Design the insulating body of a plug-in socket working at 5 kV. Datum: the face that the contacts lie on, z = 0, on the socket's axis; mm.

- Four contact strips, 12 wide, at 0, 90, 180 and 270°. Each is held at radius 34 by an M5 x 20 screw, hexagon head (8 across flats, 3.5 high) underneath; strip, nuts and lug take 11.6 above the face. From radius 28 inwards the strips rise 4 and must be free to spring down 1.
- A metal shell, 49.5 across, sits at z = 7 on two M3 screws at radius 19, at 45° and 225°, with nuts 5.5 across flats below.
- Two M4 screws, 71 apart at −45° and 135°, hold the body to a flat plate. Their washers are 12 across.
- Live screw heads stay at least 10 above the plate.
- A sleeved wire ring around the body leaves 84.4 across.

A push of 50 N comes down through the strips and the shell. Yearly need: 1,800.

Steatite insulates and bears the push in compression. It is dry-pressed, fired and glazed, so every feature runs along the pressing axis, with no threads or undercuts.

The disc is 83.5 mm across, just inside the wire ring. Firing holds size only to about 1%, so it comes out at 84.3 mm at most; an 84 mm disc could come out at 84.8 mm, 0.4 mm too wide for the ring. Under each M5 head 7.5 mm of ceramic remains, so 12.5 mm of screw stands above the face for the 11.6 mm stack. Adding the 3.5 mm head and 11 mm of clearance makes the disc 22 mm thick.

Four bosses, 7 mm high, carry the shell. The 14 mm channels between them clear the strips, and a 25 mm central hole opens below the strips' tips. Hexagonal pockets underneath keep the screw heads and nuts from turning. The M5 pockets leave 3.5 mm of outer wall. The M3 pockets leave 3.6 mm to the central hole; a 29 mm hole would leave only 1.6 mm, over a height of 19.5 mm, which is too thin to press and fire soundly. Above the face the bosses start at 27 mm across, for 3.7 mm beside the M3 holes. Screw holes are 0.6 mm loose on M5 and M3 and 1.5 mm on M4, for firing shrinkage.

The model, in CadQuery:

```python
"""Socket body. Here z = 0 is the underside; the face that the contacts lie on is at z = 22."""

import math

import cadquery as cq

BODY_D, BODY_H, WELL_D = 83.5, 22, 27  # fired 1% large, the disc still clears the wire ring
BOSS_D, BOSS_H, CHANNEL_W = 58, 7, 14
TERMINAL_R, TERMINAL_D = 34, 5
TERMINAL_SEAT = 14.5
MOUNT_R, MOUNT_HOLE, MOUNT_ANGLE = 35.5, 5.5, -45
FOOT_R, FOOT_HOLE, FOOT_ANGLE, FOOT_SEAT = 19, 3.4, 45, 19.5
FLATS = {3: 5.5, 4: 7, 5: 8, 6: 10}

# Radius, start angle, sweep and count of each polar array
TERMINALS = (TERMINAL_R, 0, 360, 4)
MOUNTS = (MOUNT_R, MOUNT_ANGLE, 360, 2)
FEET = (FOOT_R, FOOT_ANGLE, 360, 2)


def hexagon(flats):
    """Corners of a hexagon with a flat facing +x."""
    r = flats / 2 / math.cos(math.radians(30))
    angles = [math.radians(30 + 60 * k) for k in range(6)]
    return [(r * math.cos(a), r * math.sin(a)) for a in angles]


body = cq.Workplane("XY").circle(BODY_D / 2).extrude(BODY_H).faces("|Z").edges().chamfer(0.8)

channels = (
    cq.Workplane("XY", origin=(0, 0, BODY_H))
    .rect(BODY_D, CHANNEL_W)
    .extrude(BOSS_H)
    .union(cq.Workplane("XY", origin=(0, 0, BODY_H)).rect(CHANNEL_W, BODY_D).extrude(BOSS_H))
)
bosses = (
    cq.Workplane("XY", origin=(0, 0, BODY_H))
    .circle(BOSS_D / 2)
    .circle(WELL_D / 2)
    .extrude(BOSS_H)
    .cut(channels)
    .edges("|Z")
    .fillet(2)
    .faces(">Z")
    .edges()
    .chamfer(0.8)
)
body = body.union(bosses)

body = body.cut(cq.Workplane("XY").circle(WELL_D / 2 - 1).extrude(BODY_H + BOSS_H))
for places, d in ((TERMINALS, TERMINAL_D + 0.6), (MOUNTS, MOUNT_HOLE), (FEET, FOOT_HOLE + 0.2)):
    body = body.cut(cq.Workplane("XY").polarArray(*places).circle(d / 2).extrude(BODY_H + BOSS_H))

# Pockets underneath keep the screw heads and nuts from turning
for places, thread, depth in ((TERMINALS, TERMINAL_D, TERMINAL_SEAT), (FEET, 3, FOOT_SEAT)):
    pocket = cq.Workplane("XY").polyline(hexagon(1.04 * FLATS[thread])).close().extrude(depth).val()
    body = body.cut(cq.Workplane("XY").polarArray(*places).eachpoint(lambda loc: pocket.moved(loc)))

result = body
```
